Four Peltier devices of 48 x 40 mm, drawing 96 W each, must shed that and the heat pumped from a PCR block into air at up to 30 °C; 2,400 sinks a year. From the centre of the top face, the devices lie at (±26.5, ±21) and M3 bolts of 1,070 N each pass at (0, ±9), (0, ±27) and (±53, ±27), with 8 mm disc springs underneath; a sponge seal of 148 x 98 mm lies round them, a 1.5 mm thermistor reaches 4.6 mm down at (−62, 20), and 8 mm posts with M4 screws from below (7 mm heads) stand at (±84, 0), each pulling up with 125 N when the lid presses on the block. A fan blows up through a 116 mm opening in a floor 51.5 mm below, air leaves at both x ends, and the unit may weigh 4 kg.

Air enters from below and leaves at the ends, so the fins run along x, which also suits an extrusion in 6063-T6. It is sawn to 176 mm, and its top is faced flat for the Peltier devices.

- Seventeen fins, 40 mm high at 7 mm pitch, give nearly 17 x 2 x 40 x 176 mm = 0.24 m². They taper from 2.4 to 1.6 mm, and the gaps of 4.6 mm at the root are wide enough for the die.
- The sink weighs about 2,275 mm² x 176 mm x 2.7 g/cm³ = 1.1 kg. That stores 970 J/K, so 384 W alone warms it by 0.4 K/s while the air catches up.
- The fins stiffen it lengthwise against the bolts. Across them only the 8 mm base resists bending.
- Seats of 9.5 mm are sunk through the fins at all ten screws, so springs, heads and a driver reach the base.
- The thermistor's hole is 3.4 mm wide, for thermal paste round the probe, and stops 2 mm short of the fins.

The model, in FreeCAD:

```python
"""Heat sink. The centre of its top face lies at (0, 0, 138), and the fins point down."""

import FreeCAD as App
import Part
from FreeCAD import Vector

M3_CLEAR = 3.4
M4_CLEAR = 4.5


def pair(a, b):
    return [(-a, b), (a, b)]


def four(a, b):
    return pair(a, -b) + pair(a, b)


SINK_L, SINK_Z, SINK_BASE, FIN_H, FIN_PITCH, FINS, FIN_ROOT, FIN_TIP = 176, 138, 8, 40, 7, 17, 2.4, 1.6
CLAMP_SCREWS = [(0, y) for y in (-27, -9, 9, 27)] + four(53, 27)  # 8 x 1070 N put 1.1 MPa on the Peltier modules
SPOT_D = 9.5
SINK_SENSOR = (-62, 20)
POSTS = pair(84, 0)


def holes(z, points, d, depth):
    """Cylinders that go down from height z."""
    return [Part.makeCylinder(d / 2, depth, Vector(x, y, z - depth)) for x, y in points]


def sink_outline():
    root, points = SINK_Z - SINK_BASE, []
    for k in range(FINS):
        y = (k - FINS // 2) * FIN_PITCH
        points += [(y - FIN_ROOT / 2, root), (y - FIN_TIP / 2, root - FIN_H), (y + FIN_TIP / 2, root - FIN_H), (y + FIN_ROOT / 2, root)]
    return points + [(points[-1][0], SINK_Z), (points[0][0], SINK_Z)]


outline = [Vector(-SINK_L / 2, y, z) for y, z in sink_outline()]
sink = Part.Face(Part.makePolygon(outline + outline[:1])).extrude(Vector(SINK_L, 0, 0))

cuts = holes(SINK_Z, [SINK_SENSOR], M3_CLEAR, 6)  # filled with thermal paste
cuts += holes(SINK_Z, CLAMP_SCREWS, M3_CLEAR, SINK_BASE)
cuts += holes(SINK_Z, POSTS, M4_CLEAR, SINK_BASE)
cuts += holes(SINK_Z - SINK_BASE, CLAMP_SCREWS + POSTS, SPOT_D, FIN_H)

result = sink.cut(cuts).removeSplitter()
Part.show(result)
```
